Cooling air enters a robot's trunk through a teardrop-shaped opening in its curved plastic flank, on the right as seen from the front, and this part fills the opening. In side view, with the datum at the centre of the lower round end (radius 51 mm), the centre of the upper end (radius 19 mm) lies 128 mm to the rear and 263 mm up. The front edge between them bows with a radius of 620 mm, and the rear one with 4,000 mm. The ABS skin is 3 mm thick, and 10 mm behind it are free. Up to 15 m³/h must pass at no more than 3 m/s. The part should continue the skin's surface and stand an accidental knock. It is used indoors and wiped with disinfectant. One is needed per robot, 120 a year.

The outer face must follow a surface curved in two directions, and the thickness changes at the edge. At 120 a year that suits printing in ABS, filled and painted afterwards; the same plastic as the skin makes bonding simple.

The part is 6 mm thick in the opening. Round it runs a flange 6 mm wide that laps the skin from behind, stepped back by the 3 mm wall and a 0.1 mm glue line, so the outside comes flush. Half a millimetre of play all round allows for the routed edge. Only 3 mm stand behind the skin.

Seven slots of 52 x 7 mm, at a pitch of 17 mm, follow the teardrop's lean. Together they open 2,470 mm², so 15 m³/h passes at 1.7 m/s. The 10 mm bars between them stay stiff against a knock. The part is printed on edge, with supports.

The model, in FreeCAD:

```python
"""Right vent, as seen from the front.

The front is -y, and z is up. The origin lies on the floor under the middle of the robot's drive axle; the brief's datum is at y = -108, z = 545.
"""

import math
import FreeCAD as App
import Part
from FreeCAD import Vector

WALL = 3  # of the vacuum-formed shells
BOND = 0.1  # glue line; inserts are set flush with the outside in a jig, and the adhesive fills what forming has thinned
INSERT_PLAY = 0.5  # round an insert in its routed opening
FLANGE = 6  # by which an insert laps the inside of its shell
SEAM_Y = 60
SHELL_DRAFT = 1.5
TRUNK = [(290, 223, 325, 170, 3.3), (470, 219, 322, 154, 3.3), (600, 211, 327, 138, 3.4), (700, 202, 319, 130, 3.5),
         (800, 194, 298, 128, 3.3), (900, 192, 276, 133, 2.9), (1000, 192, 264, 138, 2.8), (1150, 192, 256, 140, 2.8)]
REAR_FULLNESS = 4
BIB = [(0, 462, 78, 14), (0.14, 472, 76, 14), (0.26, 506, 68, 13), (0.43, 612, 48, 10), (0.56, 706, 38, 7), (0.78, 852, 33, 6), (1, 1018, 30, 6)]
VENT_ENDS, VENT_BOW = (((-108, 545), 51), ((20, 808), 19)), (620, 4000)  # (y, z) and radius of each end; radii of the two flanks
VENT_DEPTH, LOUVRES, LOUVRE_PITCH, LOUVRE_Z, LOUVRE_H, LOUVRE_W = 5, 7, 17, 572, 7, 52


def tan(degrees):
    return math.tan(math.radians(degrees))


STATIONS = 16


def eased(rows, at):
    """The values of a table between its rows, on curves that never overshoot."""
    rates = [[(v - u) / (b[0] - a[0]) for u, v in zip(a[1:], b[1:])] for a, b in zip(rows, rows[1:])]
    first = rates[0] if rows[0][0] else [0] * len(rates[0])  # what starts at the nose is level there
    slopes = [first, *([2 * p * q / (p + q) if p * q > 0 else 0 for p, q in zip(a, b)] for a, b in zip(rates, rates[1:])), rates[-1]]
    k = min(max(sum(r[0] <= at for r in rows) - 1, 0), len(rows) - 2)
    h = rows[k + 1][0] - rows[k][0]
    t = (at - rows[k][0]) / h
    return [(1 + 2 * t) * (1 - t) ** 2 * a + t * (1 - t) ** 2 * h * p + t * t * (3 - 2 * t) * b + t * t * (t - 1) * h * q
            for a, b, p, q in zip(rows[k][1:], rows[k + 1][1:], slopes[k], slopes[k + 1])]


def quarter(half, depth, fullness, draft):
    """A quarter of a full oval from its nose to its side, and the length run at each point."""
    turns = [k * math.pi / 400 for k in range(201)]
    rise = [max(math.cos(t), 0) ** (2 / fullness) for t in turns]
    points = [((half - tan(draft) * depth * v) * math.sin(t) ** (2 / fullness), depth * v) for t, v in zip(turns, rise)]
    run = [0]
    for a, b in zip(points, points[1:]):
        run.append(run[-1] + math.dist(a, b))
    return points, run


def station(oval, way, inset=0):
    """(across, along) at that share of the way from an oval's nose to its side, moved inward by inset."""
    points, run = quarter(*oval)
    reach = way * run[-1]
    k = min(sum(r <= reach for r in run) - 1, len(points) - 2)
    (x0, y0), (x1, y1), step = points[k], points[k + 1], run[k + 1] - run[k]
    t = (reach - run[k]) / step
    x, y = x0 + (x1 - x0) * t + inset * (y1 - y0) / step, y0 + (y1 - y0) * t - inset * (x1 - x0) / step
    return (oval[0] - inset, 0) if way == 1 else (x if way else 0, y)


def bow(points):
    """One curve from the left side round the nose to the right, from the points of its right half."""
    both = [Vector(-x, y, z) for x, y, z in points[:0:-1]] + [Vector(*p) for p in points]
    curve = Part.BSplineCurve()
    curve.interpolate(Points=both, Parameters=[float(k) for k in range(len(both))])
    return curve


def lofted(*patches):
    """A solid lofted through runs of outlines, with a crease where one run ends and the next begins."""
    faces = [face for wires in patches for face in Part.makeLoft(wires, False, False, False, 8).Faces]
    skin = Part.makeCompound([*faces, Part.Face(patches[0][0]), Part.Face(patches[-1][-1])])
    skin.sewShape(1e-5)
    return Part.makeSolid(skin.Shells[0])


def trunk_point(side, way, z, inset):
    """A point of the trunk's right half; side is -1 for the front and 1 for the rear."""
    half, front, rear, fullness = eased(TRUNK, z)
    oval = (half, front, fullness, SHELL_DRAFT) if side < 0 else (half, rear, REAR_FULLNESS, SHELL_DRAFT)
    x, y = station(oval, way, inset)
    return x, SEAM_Y + side * y, z


def trunk_outline(side, height, inset, past):
    """Half an outline, closed a little past the seam."""
    curve = bow([trunk_point(side, s, height(s), inset(s)) for s in (k / (2 * STATIONS) for k in range(2 * STATIONS + 1))])
    start, end = curve.StartPoint, curve.EndPoint
    right = end + Vector(past * tan(SHELL_DRAFT), -side * past, 0)
    left = start + Vector(-past * tan(SHELL_DRAFT), -side * past, 0)
    return Part.Wire([curve.toShape(), *Part.makePolygon([end, right, left, start]).Edges])


def front_form(inset=0):
    """The trunk's front: the apron below the crease, the bevel, and the bib above it."""
    foot, top, past = TRUNK[0][0] - inset, TRUNK[-1][0] + inset, 20 + inset

    def crease(s):
        return eased(BIB, s)[0] - 0.45 * inset

    def apron(f):
        return trunk_outline(-1, lambda s: foot + f * (crease(s) - foot), lambda s: inset, past)

    def bevel(f):
        return trunk_outline(-1, lambda s: crease(s) + f * eased(BIB, s)[1], lambda s: inset + f * eased(BIB, s)[2], past)

    def bib(f):
        return trunk_outline(-1, lambda s: top - (1 - f) * (top - crease(s) - eased(BIB, s)[1]), lambda s: inset + eased(BIB, s)[2], past)
    return lofted(*([ring(k / steps) for k in range(steps + 1)] for ring, steps in ((apron, 24), (bevel, 4), (bib, 24))))


def vent_outline(grow=0):
    """The teardrop, in (y, z): two round ends and two bowed flanks that touch both."""
    (a, ra), (b, rb) = ((Vector(0, *at), r + grow) for at, r in VENT_ENDS)
    span = (b - a).Length
    along, touch = (b - a) * (1 / span), []
    for way, r in zip((-1, 1), VENT_BOW):
        r += grow
        run = ((r - ra) ** 2 - (r - rb) ** 2 + span ** 2) / (2 * span)
        centre = a + along * run + Vector(0, -along.z, along.y) * (way * math.sqrt((r - ra) ** 2 - run ** 2))
        touch.append([centre + (p - centre) * (r / (p - centre).Length) for p in (a, (a + b) * 0.5, b)])
    arcs = [touch[0],
            (touch[0][2], b + along * rb, touch[1][2]),
            touch[1][::-1],
            (touch[1][0], a - along * ra, touch[0][0])]
    return Part.Face(Part.Wire([Part.Arc(*points).toShape() for points in arcs]))


def louvre(y, z):
    """A slot with round ends, in (y, z)."""
    r = LOUVRE_H / 2
    reach = LOUVRE_W / 2 - r
    a, b = Vector(0, y - reach, z + r), Vector(0, y + reach, z + r)
    c, d = Vector(0, y + reach, z - r), Vector(0, y - reach, z - r)
    return Part.Face(Part.Wire([
        Part.LineSegment(a, b).toShape(),
        Part.Arc(b, Vector(0, y + reach + r, z), c).toShape(),
        Part.LineSegment(c, d).toShape(),
        Part.Arc(d, Vector(0, y - reach - r, z), a).toShape(),
    ]))


def prism(face, start, end):
    return face.translated(Vector(start, 0, 0)).extrude(Vector(end - start, 0, 0))


def rebate(form, opening, start, end):
    """What an insert gives up to its shell: the wall and the glue line, all round the opening."""
    return prism(opening(FLANGE + 2), start, end).cut(prism(opening(-INSERT_PLAY), start - 1, end + 1)).cut(form(WALL + BOND))


def make_right_vent():
    (y0, z0), (y1, z1) = (at for at, _ in VENT_ENDS)
    vent = prism(vent_outline(FLANGE), 150, 260).common(front_form())
    vent = vent.cut(front_form(WALL + VENT_DEPTH - 2))
    vent = vent.cut(rebate(front_form, vent_outline, 140, 270))
    for z in range(LOUVRE_Z, LOUVRE_Z + LOUVRES * LOUVRE_PITCH, LOUVRE_PITCH):
        y = y0 - 4 + (z - z0) * (y1 - y0) / (z1 - z0)
        vent = vent.cut(prism(louvre(y, z), 140, 270))
    return vent


result = make_right_vent()
Part.show(result)
```
